A 480 V servo motor has twelve coils wound directly into the slots of its steel stack. This part keeps the wire off the iron in one slot.
- Slot, measured from the motor's axis: mouth 2.6 mm wide, opening into a bore of 22 mm radius; tooth tips end at 23.4 mm; flat floor at 34.5 mm. The teeth are 6 mm wide, parallel-sided and 30° apart. Corner radii are 0.8 mm at the tips and 1 mm at the floor.
- The iron is 57 mm long. A 3 mm end insulator with the same opening lies on each end, and the coil bends round it at 0.4 mm radius.
- The coil begins 24.5 mm from the axis.
- The winding needle needs 1.5 mm clear through the mouth. A separate wedge closes the mouth afterwards and must not fall into the bore.
- Surface path from wire to iron: at least 3 mm.
- Temperature up to 155 °C, with impregnating resin.
- 60,000 a year.

The section is constant and 60,000 pieces a year are needed, so I extrude a channel and cut it to length. PPSU stands 155 °C.

The wall is 0.5 mm thick and follows the slot. Two walls in the 2.6 mm mouth leave 1.6 mm for the needle.

The channel doesn't stop at the tooth tips. It turns round them and runs about 2.2 mm down each side of the mouth, ending 0.3 mm short of the bore. From the nearest wire, the path is 0.6 mm to the lip, 2.2 mm along it and 0.5 mm over its edge, or 3.3 mm. The same lips give the wedge something to catch behind.

The length is 62.2 mm, so 2.6 mm stands out beyond the iron at each end. With the 0.5 mm edge that makes a path of 3.1 mm. Wire resting on the insulator's face has a shorter way, down the insulator's side and behind the liner: 0.4 mm and 2.6 mm, or 3.0 mm. That just meets the 3 mm, with nothing to spare. The liner stops 0.4 mm short of each insulator's face, where the coil starts to bend.

CAD program (CadQuery, mm):

```python
"""Slot liner."""

from math import cos, radians, sin
import cadquery as cq

SHEET = 0.5
ACTIVE_SHEETS = 114
ACTIVE_L = ACTIVE_SHEETS * SHEET
TEETH = 12
HALF_PITCH = 180 / TEETH
TOOTH_W = 6
TIP_BACK = 23.4
SLOT_FLOOR = 34.5
SLOT_ROOT_R, SLOT_FLOOR_R = 0.8, 1
COIL_BEND_R = 0.4
NEEDLE_LANE = 1.6
LINER_T, LINER_FROM = 0.5, 22.3
SLOT_MOUTH = NEEDLE_LANE + 2 * LINER_T
INSULATOR_T = 3


def polar(r, angle):
    return r * cos(radians(angle)), r * sin(radians(angle))


def extruded_outline(points, height):
    """A prism on a closed outline through (u, v) corners; a third number rounds that corner."""
    body = cq.Workplane("XY").polyline([p[:2] for p in points]).close().extrude(height)
    for u, v, radius in (p for p in points if len(p) == 3):
        corner = cq.selectors.NearestToPointSelector((u, v, height / 2))
        body = body.edges("|Z").edges(corner).fillet(radius)
    return body


def turned_by(points, angle):
    c, s = polar(1, angle)
    return [(p[0] * c - p[1] * s, p[0] * s + p[1] * c, *p[2:]) for p in points]


def behind_tip(distance, y):
    """The point of a slot's lower half that lies y beside its middle, at that distance behind the tooth's tip."""
    c, s = polar(1, HALF_PITCH)
    return (TIP_BACK + distance - y * s) / c, -y


def both_halves(lower):
    return lower + [(p[0], -p[1], *p[2:]) for p in reversed(lower)]


WOUND_L = ACTIVE_L + 2 * INSULATOR_T
LINER_L = WOUND_L - 2 * COIL_BEND_R


def liner_corners(inset):
    """The liner's run from the slot's mouth, round the tooth's tip and along the slot's wall, inset from the iron."""
    c, s = polar(1, HALF_PITCH)
    mouth, flank, floor_x = SLOT_MOUTH / 2 - inset, TOOTH_W / 2 + inset, SLOT_FLOOR - inset
    root = turned_by([(TIP_BACK + inset, flank, SLOT_ROOT_R - inset)], -HALF_PITCH)[0]
    return both_halves([
        (LINER_FROM, -mouth),
        behind_tip(inset, mouth),
        root,
        (floor_x, (flank - floor_x * s) / c, SLOT_FLOOR_R - inset),
    ])


def make_slot_liner():
    return extruded_outline(liner_corners(0) + liner_corners(LINER_T)[::-1], LINER_L)


result = make_slot_liner()
```
